The leg lever of a home gym swings about a fixed cross-sleeve on the frame. Design the shaft on which it turns; 1,000 a year.

Measured along the axis, from the middle:
- Fixed sleeve: 12.1 mm bore, reaching 52 mm to each side.
- Then, on each side, a 1.5 mm shim and a 6201 ball bearing (12 mm bore, 10 mm wide), whose outer face is at 63.5 mm. The bearings sit in the lever.
- The shaft must clamp sleeve, shims and inner rings into one solid stack, and stay put while the lever swings.
- Both ends can be reached from the sides with hand tools. The shaft goes in last, through everything.
- Force on the pivot: 900 N, reversing in every stroke, shared by the two bearings.
- Indoors.

Because the shaft goes in last and from one side, it can have no shoulder. It is a plain 12 mm bar of hardened shaft steel, blackened, with an M8 thread 16 mm deep in each end. A screw and washer at each end pull the whole stack together.

The length is 126.5 mm, against 127 mm over the bearings. The washers therefore land on the inner rings and not on the shaft's ends; at 127 mm or more they could tighten on the shaft and leave the rings loose.

Each bearing is centred 6.5 mm outside the sleeve. Half of 900 N there gives 2.9 N m. The thread reaches past the sleeve's end, so I count only the 12 mm bar less an 8 mm bore: 136 mm³, or about 21 MPa. For a load that reverses in every stroke, that is comfortable.

The model, in CadQuery:

```python
"""Lever shaft, along z from one end; the brief's middle is at z = 63.25."""

import cadquery as cq

YOKE_IN = 107


def tapped(body, d, depth, *mouths):
    """Blind threads, each into its mouth's face; the tap drill goes 6 further."""
    drill = {8: 6.8, 10: 8.5, 12: 10.2}[d]
    for mouth in mouths:
        body = body.faces(mouth).workplane().cboreHole(drill, d, depth, depth + 6)
    return body


piece = cq.Workplane("XY").circle(12 / 2).extrude(YOKE_IN + 19.5)
piece = tapped(piece, 8, 16, "<Z", ">Z")

result = piece
```
